The tether of an ROV pulls on a band across the vehicle's back, with up to 250 N straight rearward when the vehicle is hauled in, in fresh or salt water. The tether's thimble is 30 mm wide. It hangs on an upright M5 pin in a spacer 35 mm long, on the vehicle's middle line. Two side plates, 1.5 mm thick, with their outer faces 58 mm from the middle, carry the band. Plugs up to 18 mm across must pass it, 70.5 mm to port and 28 mm below mid-height, and at the mirrored place to starboard above it. On top, a strap for a 30 mm sensor needs two M3 screws, 1 mm to starboard and 49 mm to port of the middle, 14 mm ahead of the pin. Build 600 a year.

The pin wants support at both ends, so the band is a closed loop: a strip of 316 stainless steel, 1.2 mm thick and 28 mm wide, cut by laser, bent round and welded at one seam. The seam lies in the lower run, away from the pin.

The gap inside is 35 mm, the spacer's length, so tightening the pin doesn't squeeze the band. Each run carries 125 N edgewise between the side plates, 114 mm apart. At the pin hole that gives 125 × 114 / 4 / 113 mm³ = 32 MPa, so thin sheet is enough.

The ends are half rounds of 18.7 mm outside radius. They have no corner to catch a line, and their curve leaves about 10.9 mm from the axis of each plug, enough for 18 mm plugs. The 5.5 mm pin hole lies 7 mm behind the strip's middle, and the strap's two 3.4 mm holes 7 mm ahead of it.

The model, in build123d:

```python
"""Bracket band."""

from build123d import *

BAND_W = 28
BAND_GAP = 35
BAND_X = 61
BAND_T = 1.2
BAND_R = BAND_GAP / 2 + BAND_T
SENSOR_X = 24
ANCHOR_Y = 7
STRAP_HOLE_X = 25
STRAP_Y = -7
CLEAR = {2.5: 2.9, 3: 3.4, 4: 4.5, 5: 5.5, 6: 6.6, 8: 8.5}

with BuildPart() as band:
    with BuildSketch(Plane.XZ):
        SlotCenterToCenter(2 * BAND_X, 2 * BAND_R)
        SlotCenterToCenter(2 * BAND_X, 2 * (BAND_R - BAND_T), mode=Mode.SUBTRACT)
        with Locations((-BAND_X / 2, -BAND_R)):
            Rectangle(0.2, 4 * BAND_T, mode=Mode.SUBTRACT)  # the welded seam
    extrude(amount=BAND_W / 2, both=True)
    with Locations((0, ANCHOR_Y)):
        Hole(CLEAR[5] / 2)
    with Locations((SENSOR_X, STRAP_Y, BAND_R)), GridLocations(2 * STRAP_HOLE_X, 0, 2, 1):
        Hole(CLEAR[3] / 2, BAND_T)

result = band.part
```
